- Two of these guard the camera of a racing-size quadcopter, one each side, and carry the roof and the front of the battery deck. One shape for both sides; 4,000 a year.
- Datum: y forward from the hub centre, height from the floor plate.
- Floor, 2.5 mm thick: M3 screws from below at y = 34 and 64.3; a 3.1 mm hole at y = 58.8.
- Deck underside at height 22, front edge at y = 29.1, M3 screw from above at y = 25.6.
- Roof, 2.5 mm thick, underside at height 28, front edge at y = 67.3, cut back to 62.6 over the lens, M3 screws at y = 32.3 and 64.3.
- Floor, deck and roof are carbon fibre in epoxy.
- Camera pivot at (60, 14.5), M2. The 12 mm lens ends 16 mm ahead and tilts 0 to 45 degrees up. Silicone washer 5 mm across, 2.5 mm thick, to stand 0.9 mm proud.
- Flight boards reach y = 23.
- Head-on crashes, outdoors.

Five M3 screws enter this part through its edges, so it needs a metal that takes threads there and stands knocks. I use 7075-T6 plate, 5 mm thick, which leaves 1 mm on each side of a thread. It is routed to outline, then milled and tapped in its edges. After tapping it is anodised all over, about 10 µm thick, because outdoors bare 7075 corrodes where it touches carbon fibre, as the peg does in its cut hole. The layer adds about 0.01 mm to the peg's diameter, which its 0.1 mm of play allows.

The nose reaches 19 mm ahead of the pivot at pivot height, and the lens rim stays at least 1 mm behind it at both ends of the tilt. A lip in front of the roof, flush with its top, takes a frontal hit before the roof does. A 3 mm peg in the floor hole keeps such a hit off the screws.

The tail that carries the deck is 5.5 mm deep and starts at y = 23.1, just clear of the boards.

Both faces have a 4.8 mm seat, 1.6 mm deep, at the pivot. The inner one grips the washer and the outer one takes the screw head, so one shape fits both sides. The arch between the legs and the nose window save mass.

The model, in CadQuery:

```python
"""Side plate. Camera guard, the same for both sides. Here x runs forward from the hub centre (the brief's y) and y runs up from the floor. The nose stands ahead of the lens; the peg sets it on the floor and takes a knock off the screws."""

import math
import cadquery as cq

PLATE_T = 2.5
EDGE = 0.3  # chamfer on the tip of the peg
M3, M3_PITCH = 3, 0.5
M2_CLEAR = 2.2
POST_AF = 5  # the tail ends half of this behind the deck's screw
BAY_H = 22  # clear height over the stack floor
CAGE_H = 28  # clear height of the camera bay
SIDE_T = 5
NOSE_Y = 64.3
CAGE_Y = 32.3
HUB_Y = 25.6
HEEL_Y, PEG_Y = 34, 58.8  # rear foot of a side plate, and the peg under its front foot
STEP_Y, LIP_Y = 29.4, 67.6  # the roof's seat runs from the step over the deck to the lip of the nose
SIDE_PROFILE = [(30.5, 0, 0.5), (37.5, 0, 0.5), (36.8, 17, 4), (42, 24, 4), (51, 24, 4), (55.5, 17, 4), (55.5, 0, 0.5),
                (69.5, 0, 2), (80.5, 11, 5), (77, 21, 10), (71.8, CAGE_H + PLATE_T, 3)]
SIDE_TAIL = [(HUB_Y - POST_AF / 2, BAY_H, 0.5), (HUB_Y - POST_AF / 2, 16.5, 0.5), (28.6, 16.5, 2), (30.5, 11, 4)]  # passes boards 46 long
LENS_WINDOW = [(68.3, 3.5, 1.6), (76.8, 12, 2.5), (74, 20, 6), (70.8, 26, 1.6), (68.3, 22, 2)]
CAMERA_PIVOT = (60, 14.5)  # a body that reaches 9 ahead of it and 10 behind tilts from 0 to 45 degrees; the nose stands 19 ahead
WASHER_D = 5
PIVOT_SEAT_D, PIVOT_SEAT_H = WASHER_D - 0.2, 1.6  # in both faces: the inner grips the washer, the outer the head of the camera's M2x6 screw
PEG_D, PEG_H = 3, 2  # before anodising, which adds about 0.01 to the diameter
TAP_DRILL = M3 - M3_PITCH
THREAD_DEPTH, DRILL_DEPTH = 6.5, 8
DRILL_POINT = TAP_DRILL / 2 / math.tan(math.radians(118 / 2))


def rounded(corners):
    """A polygon with a radius of its own at each corner."""
    points = [corner[:2] for corner in corners]
    shape = cq.Sketch().polygon(points + points[:1])
    for x, y, radius in corners:
        if radius:
            shape = shape.vertices(cq.selectors.NearestToPointSelector((x, y, 0))).fillet(radius).reset()
    return shape


def side_outline():
    """Legs and nose, the seats of the roof and the deck, and the tail."""
    seats = [(LIP_Y, CAGE_H + PLATE_T, 0), (LIP_Y, CAGE_H, 0), (STEP_Y, CAGE_H, 0), (STEP_Y, BAY_H, 0)]
    return SIDE_PROFILE + seats + SIDE_TAIL


plate = cq.Workplane("XY").placeSketch(rounded(side_outline())).extrude(SIDE_T)
plate = plate.cut(cq.Workplane("XY").placeSketch(rounded(LENS_WINDOW)).extrude(SIDE_T))

peg = cq.Workplane("XZ", origin=(PEG_Y, 0, SIDE_T / 2)).circle(PEG_D / 2).extrude(PEG_H)
plate = plate.union(peg.faces("<Y").edges().chamfer(EDGE))

for face, z in ((">Z", SIDE_T), ("<Z", 0)):
    plate = (
        plate.faces(face)
        .workplane(origin=(*CAMERA_PIVOT, z))
        .cboreHole(M2_CLEAR, PIVOT_SEAT_D, PIVOT_SEAT_H)
    )

# blind M3
tapped = (
    cq.Workplane("XY")
    .polyline([
        (0, 0),
        (M3 / 2, 0),
        (M3 / 2, -THREAD_DEPTH),
        (TAP_DRILL / 2, -THREAD_DEPTH),
        (TAP_DRILL / 2, -DRILL_DEPTH),
        (0, -DRILL_DEPTH - DRILL_POINT),
    ])
    .close()
    .revolve(360, (0, 0, 0), (0, 1, 0))
)
for x, y, turn in ((NOSE_Y, CAGE_H, 0), (CAGE_Y, CAGE_H, 0), (NOSE_Y, 0, 180), (HEEL_Y, 0, 180)):
    plate = plate.cut(tapped.rotate((0, 0, 0), (1, 0, 0), turn).translate((x, y, SIDE_T / 2)))

# M3 through the tail, for the deck
plate = plate.cut(cq.Workplane("XZ", origin=(HUB_Y, BAY_H, SIDE_T / 2)).circle(M3 / 2).extrude(THREAD_DEPTH))

result = plate
```
